Paint fed to the middle of this part has to leave its edge as fine, even droplets. It spins at 70,000 rpm, where we want an edge speed of 160 m/s or more, and passes up to 700 cc/min of waterborne paint.

Zero is the nose of the hollow shaft that drives it. The shaft's bore is a cone, 19 mm wide at the nose and 8 degrees to the axis. A magnet pulls on a steel ring that you carry, with 95 N or more; the ring is pressed on with a 28 mm bore from 2 to 6 mm, and is open to 23.2 mm behind that. A deflector screws into your middle: M10 x 1 from -13, a 45 degree shoulder that beds on you from 10 mm wide at -1.2 to 15 mm at 1.3, disc 24 mm across up to 7 mm.

A fixed shroud round you is open to 46.8 mm at 14.5 and to 50 mm at 17.5. The cup is changed every shift. Stall torque 0.2 N m; 100 a year.

Speed decides the material. A 50 mm edge runs at 183 m/s and bears about 2,810 × 183² = 94 MPa from its own mass. Aluminium 7075-T6 yields at 500 and keeps the rotor light. It is turned from bar and hard anodised against wear by paint.

The hub is a cone, 13.5 mm long, that fits the shaft's. It centres the cup, and at a friction of 0.1 carries 0.58 N m under the magnet's pull, nearly three times the stall torque. Nothing has to be unscrewed to change it. M10 x 1 through the hub takes the deflector, and a 28.05 mm seat holds the steel ring 0.05 mm tight.

Inside, the bell opens at 45 degrees and steepens near the edge. Its wall is about 0.9 mm, and 0.6 at the rim. There 90 grooves, 3.8 mm long with their run-out and 0.15 deep, part the film into threads that break into even droplets. The rim stands 22.5 mm forward, clear of the shroud.

The part in CadQuery (millimetres):

```python
"""Bell cup."""

import math
import cadquery as cq


def section(points):
    """Half a turned piece from (r, z) corners; a third number rounds the corner, or chamfers it if negative."""
    corners = [p[:2] for p in points]
    sketch = cq.Sketch().polygon(corners + corners[:1])
    for r, z, size in (p for p in points if len(p) == 3):
        corner = sketch.reset().vertices(cq.selectors.NearestToPointSelector((r, z, 0)))
        sketch = corner.fillet(size) if size > 0 else corner.chamfer(-size)
    return sketch.reset()


def turned(points):
    """A piece turned about Z."""
    return cq.Workplane("XZ").placeSketch(section(points)).revolve(360, (0, 0, 0), (0, 1, 0))


CONE_R = 9.5
CONE_TAPER = math.tan(math.radians(8))
CUP_R, CUP_H, RIM_W, CUP_HUB, CUP_SEAT_R, CUP_SHOULDER, CUP_THROAT = 25, 22.5, 0.6, 13.5, 14, 2, -1.2
SERRATIONS, SERRATION_L, SERRATION_DEPTH, SERRATION_TOOL = 90, 3, 0.15, 2
CUP_COLLAR_R, CUP_COLLAR_Z, CUP_SEAT_TOP = 11.5, 0.5, 6.5
CUP_THREAD_D = 10  # runs out into the bell
BELL_KNEE = (22.5, 22.5 - CUP_THREAD_D / 2 + CUP_THROAT)  # the 45 degree bell steepens here
CUP = [
    (CUP_THREAD_D / 2, -CUP_HUB), (CONE_R - CUP_HUB * CONE_TAPER, -CUP_HUB, -0.4), (CONE_R + CUP_COLLAR_Z * CONE_TAPER, CUP_COLLAR_Z),
    (CUP_COLLAR_R, CUP_COLLAR_Z), (CUP_COLLAR_R, CUP_SHOULDER),
    (CUP_SEAT_R + 0.025, CUP_SHOULDER, -0.3), (CUP_SEAT_R + 0.025, CUP_SEAT_TOP), (23.3, 15.8, 8), (CUP_R, CUP_H), (CUP_R - RIM_W, CUP_H), (*BELL_KNEE, 7), (CUP_THREAD_D / 2, CUP_THROAT),
]
RIM_SLOPE = math.atan2(CUP_R - RIM_W - BELL_KNEE[0], CUP_H - BELL_KNEE[1])
SERRATION_R = CUP_R - RIM_W - (SERRATION_TOOL / 2 - SERRATION_DEPTH) / math.cos(RIM_SLOPE)  # the groove's axis, at the rim

tool = SERRATION_TOOL / 2
serration = (
    turned([(0, -SERRATION_L - tool), (tool, -SERRATION_L - tool, tool - 0.01), (tool, 1), (0, 1)])
    .rotate((0, 0, 0), (0, 1, 0), math.degrees(RIM_SLOPE))
    .solids()
    .val()
)
serrations = (
    cq.Workplane("XY", origin=(0, 0, CUP_H))
    .polarArray(SERRATION_R, 0, 360, SERRATIONS)
    .eachpoint(lambda loc: serration.moved(loc), useLocalCoordinates=True)
)

result = turned(CUP).cut(serrations)
```
